Every branch circuit of a 42-way panelboard brings an earth wire, and all of them must be joined to the steel box at one place in the left gutter.

- Datum: the box's inner back face, midway between two M6 studs at y = ±234. The studs stand 33.5 mm high.
- The box's side wall is 41.5 mm to the left. The feeder's earth lug takes the room beyond y = -293.
- At least 42 terminals, one wire each, for wires up to 6 mm thick. Wires arrive from the side; the installer tightens them from the front with a hexagon key.
- Current flows only in an earth fault: up to 35 kA until a breaker opens.
- Dry indoor air, no maintenance.
- 2,000 a year.

Forty-two wires have to fit between two studs 468 mm apart. At 10 mm pitch, 44 terminals take 430 mm from first to last, which gives two spares and leaves 19 mm to each stud for washer and nut. The bar is 490 mm long.

Each terminal is a 7 mm cross bore with an M6 screw coming down on the wire from the front. Neighbouring bores leave 3 mm of metal between them. The section is 14 × 16 mm: 3.5 mm stays under the bore, and 5.5 mm above it carries the screw's thread.

At a terminal about 92 mm² remain, so 35 kA would mean 380 A/mm². The bar bears that only until the breaker opens, and its heating is to be tested.

It is extruded aluminium, sawn, drilled and tapped. Aluminium conducts well at low weight and cost, and tin plating keeps oxide off the clamped faces. Two 6.6 mm holes drop over the studs, and the underside sits directly on the box.

CAD program (build123d, mm):

```python
"""Ground bar."""

from build123d import *

CLEAR_M6 = 6.6
BAR_EDGE = 1
GROUND_W = 14
GROUND_H = 16
GROUND_L = 490
GROUND_WAYS, GROUND_PITCH, GROUND_STUD_Y, GROUND_BORE, GROUND_BORE_Z = 44, 10, 234, 7, 7


def spaced(count, pitch):
    return [(k - (count - 1) / 2) * pitch for k in range(count)]


SIDES = (-1, 1)
CUT = Mode.SUBTRACT


def discs(plane, d, places):
    with BuildSketch(plane) as sketch:
        with Locations(*places):
            Circle(d / 2)
    return sketch.sketch


def bar_section(plane, width, height, radius=BAR_EDGE):
    with BuildSketch(plane) as sketch:
        RectangleRounded(width, height, radius, align=(Align.CENTER, Align.MIN))
    return sketch.sketch


ways = spaced(GROUND_WAYS, GROUND_PITCH)
with BuildPart() as bar:
    extrude(bar_section(Plane.XZ, GROUND_W, GROUND_H), GROUND_L / 2, both=True)
    extrude(discs(Plane.YZ, GROUND_BORE, [(y, GROUND_BORE_Z) for y in ways]), GROUND_W, both=True, mode=CUT)
    extrude(discs(Plane.XY.offset(GROUND_BORE_Z), 6, [(0, y) for y in ways]), GROUND_H, mode=CUT)  # M6
    extrude(discs(Plane.XY, CLEAR_M6, [(0, s * GROUND_STUD_Y) for s in SIDES]), GROUND_H, mode=CUT)

result = bar.part
```
